In a robot's shoulder linkage a rod pulls and pushes this lever, which turns a shaft and drives one coupler. A second lever on the shaft's far end drives the other coupler. 40 a year.

Datum: the shaft's axis; x to the rear, y up, z outward from the shaft's shoulder.
- Shaft: a 25 mm journal. Its shoulder, 56 across, has five M6 threads on a 44 mm circle, the first at 0°, and an 8 mm dowel 21 mm out at 36°. A spacer bears on this part at z = 14.
- Rod: at (-123.3, -34.2), in the plane z = 18 to 31. It pulls or pushes with up to 7.3 kN on a 17 mm steel pin pressed into this part. The pin's inner end has a head, 21 across and 2 thick.
- Coupler: at (232.4, -202.1), up to 1.5 kN. Its pivot turns in a 28 x 10 bearing at z = 2.5 to 12.5.
- At the rod's end, 12 mm inside z = 0 is free.

The hub and the coupler's pivot lie in one 14 mm layer, so this is mostly a plate of 6061, milled from both sides.

The rod's pin decides the thickness at the nose. The rod pulls and pushes at z = 24.5, outside the plate. In an eye only 14 mm deep, the pressure at the edge would be 7,300 / (17 x 14) + 6 x 7,300 x 17.5 / (17 x 14²) = 261 MPa, past the 240 MPa or so at which 6061-T6 yields. A boss of 8 mm on the inner face makes room for an eye 20 mm deep and a recess for the pin's head. The same sum then gives 153 MPa.

The long arm bows to its lower side and is 50.6 mm deep where its waist begins, 218 mm short of the coupler's pivot. There the coupler bends it with 1,500 x 218 N mm, about 55 MPa.

The bearing goes in from the inner face, against a 1.5 mm lip. The hub has a reamed 25 mm bore, five 6.6 mm holes and a reamed dowel hole, so the dowel fixes the angle to the far lever.

CAD program (OpenSCAD, mm):

```openscad
// Near rocker.

$fn = 96;
eps = 0.01;
ARC_STEP = 1;  // degrees between the points of the outline's arcs

CLEAR_M6 = 6.6;  // ISO 273, medium
BEARING_3902_D = 28;  // outside
NA4903_BORE = 17;
LEAD_IN = 0.5;
BEARING_LIP = 1.5;

function polar(radius, angle) = radius * [cos(angle), sin(angle)];
function heading(v) = atan2(v.y, v.x);
function turn(angle) = angle - 360 * floor(angle / 360);

// The pin that lies from_a off a and from_b off b, to the left (1) or right (-1) of the way from a to b.
function meet(a, from_a, b, from_b, hand) =
    let (span = norm(b - a))
    a + polar(from_a, heading(b - a)
        + hand * acos((from_a^2 + span^2 - from_b^2) / (2 * from_a * span)));

TAIL_PIN = polar(240, -16.5);
ROCKER_AXIS = [-95, -165];
ROCKER_NOSE = ROCKER_AXIS + polar(128, 195.5);
NOSE_R = 20;
COUPLER = 313;
ROCKER_ARM = 308;
ROCKER_PIN = meet(ROCKER_AXIS, ROCKER_ARM, TAIL_PIN, COUPLER, -1);
ARM_Y = [46, 60];
NOSE_BOSS_Y = 38;
SHAFT_D = 25;
ROCKER_BOLTS = [for (k = [0:4]) polar(44 / 2, 360 * k / 5)];
ROCKER_DOWEL = polar(21, 36);
ROD_PIN_GRIP = 20;
ROD_PIN_HEAD = [21, 2];

t = ARM_Y[1] - ARM_Y[0];
pin = ROCKER_PIN - ROCKER_AXIS;
nose = ROCKER_NOSE - ROCKER_AXIS;
nose_z = NOSE_BOSS_Y - ARM_Y[0];

function along(x, y) = polar(x, heading(pin)) + polar(y, heading(pin) + 90);

// The outline that runs anticlockwise round circles [centre, radius]; a negative radius is a hollow.
module wrapped(circles) {
    n = len(circles);
    normals = [for (k = [0:n - 1])
        let (a = circles[k], b = circles[(k + 1) % n], way = b[0] - a[0])
        heading(way) - acos((a[1] - b[1]) / norm(way))];
    polygon([for (k = [0:n - 1])
        let (
            c = circles[k][0],
            r = circles[k][1],
            come = normals[(k + n - 1) % n],
            go = normals[k],
            sweep = r > 0 ? turn(go - come) : -turn(come - go),
            steps = max(1, ceil(abs(sweep) / ARC_STEP))
        )
        for (i = [0:steps]) c + polar(r, come + sweep * i / steps)]);
}

// A hole upward from z = 0; the steps [diameter, depth] run from the mouth inward.
module hole(steps) {
    rotate_extrude()
        polygon(concat(
            [[0, -eps], [steps[0][0] / 2, -eps]],
            [for (s = steps) [s[0] / 2, s[1]]],
            [[0, steps[len(steps) - 1][1]]]
        ));
}

module drilled(d, depth) {
    hole([[d, 0], [d, depth]]);
}

// An H7 bore with a lead-in; then: the diameter and depth of the hole behind its shoulder.
module seat(d, depth, then = []) {
    hole(concat(
        [[d + 2 * LEAD_IN, 0], [d, LEAD_IN], [d, depth]],
        len(then) > 0 ? [[then[0], depth], then] : []
    ));
}

// The N7 bore that grips a bearing's outer ring.
module bearing_seat(outside, depth, through) {
    seat(outside - (outside > 25 ? 0.02 : 0.01), depth, [outside - 4, through]);
}

// The reamed eye that a pull rod's pin is pressed into; the pin's head lies sunk at the mouth.
module rod_eye(depth) {
    sunk = depth - ROD_PIN_GRIP;
    drilled(ROD_PIN_HEAD[0] + 1, sunk);
    translate([0, 0, sunk])
        seat(NA4903_BORE, ROD_PIN_GRIP + eps);
}

difference() {
    union() {
        linear_extrude(t)
            wrapped([
                [[0, 0], 36],
                [nose, NOSE_R],
                [[-52, -82], -52],
                [along(110, -10), 52],
                [pin, 28],
                [along(112, 72), -82]
            ]);
        translate([nose.x, nose.y, nose_z])
            cylinder(r = NOSE_R, h = eps - nose_z);
    }
    seat(SHAFT_D, t + eps);
    for (p = ROCKER_BOLTS)
        translate(p) drilled(CLEAR_M6, t + eps);
    translate(ROCKER_DOWEL) seat(8, t + eps);
    translate(pin) bearing_seat(BEARING_3902_D, t - BEARING_LIP, t + eps);
    translate([nose.x, nose.y, nose_z]) rod_eye(ARM_Y[1] - NOSE_BOSS_Y);
}
```
